The rear bay of a ride-on lift cart has a lower and an upper frame level. Four uprights join them, two on each side.

- Clear height between the levels: 225 mm. The upper rail is a 30 mm square tube; the lower members are at least as wide.
- A sheet skirt lies flat against the upper rails' outer faces and reaches down to 162 mm above the uprights' feet, so nothing may stand out beyond those faces there.
- The wheel guard's leg, a tube 20 mm wide and 40 mm high, joins the outer face with its centre 45 mm above the upright's foot. It brings in up to 0.38 kN vertically, 110 mm outboard of that face.
- The lift's rollers load the upper rail with up to 1 kN, mostly upwards.
- Litter dust and ammonia.
- 200 a year.

The wheel guard's leg is the load that counts: 0.38 kN x 110 mm = 42 N m of bending. A 30 x 30 x 2 mm tube has a section modulus of about 1,870 mm³, so even if one side of the joint took it all, the stress would be 22 MPa. The 1 kN from the rollers hardly matters on 217 mm² of steel.

The 30 mm width matches the upper rail, so the outer faces are flush and the skirt lies flat. 

Both ends are square saw cuts, 225 mm apart, welded all round. That closes the tube against dust without caps. On the outer face the top weld lies under the skirt, so it is ground flush. S235 is ample at this stress, and the upright is coated with the finished frame.

CAD program (FreeCAD, mm):

```python
"""Post, drawn lying along x with its foot at x = 0."""

import FreeCAD as App
import Part
from FreeCAD import Vector

FRAME = 30
FRAME_TUBE = (FRAME, FRAME, 2)
TUBE_CORNER = 1.5  # outside corner radius of a tube, in walls
SILL_Z, TRACK_Z = 130, 385  # heights above the floor: top of the lower members, top of the upper rail


def rounded_bar(length, width, height, radius):
    bar = Part.makeBox(length, width, height, Vector(0, -width / 2, -height / 2))
    edges = [e for e in bar.Edges if e.BoundBox.XLength > length / 2]
    return bar.makeFillet(radius, edges)


section = FRAME_TUBE
length = TRACK_Z - FRAME - SILL_Z

width, height, wall = section
outside = rounded_bar(length, width, height, TUBE_CORNER * wall)
inside = rounded_bar(length, width - 2 * wall, height - 2 * wall, (TUBE_CORNER - 1) * wall)

result = outside.cut(inside)
Part.show(result)
```
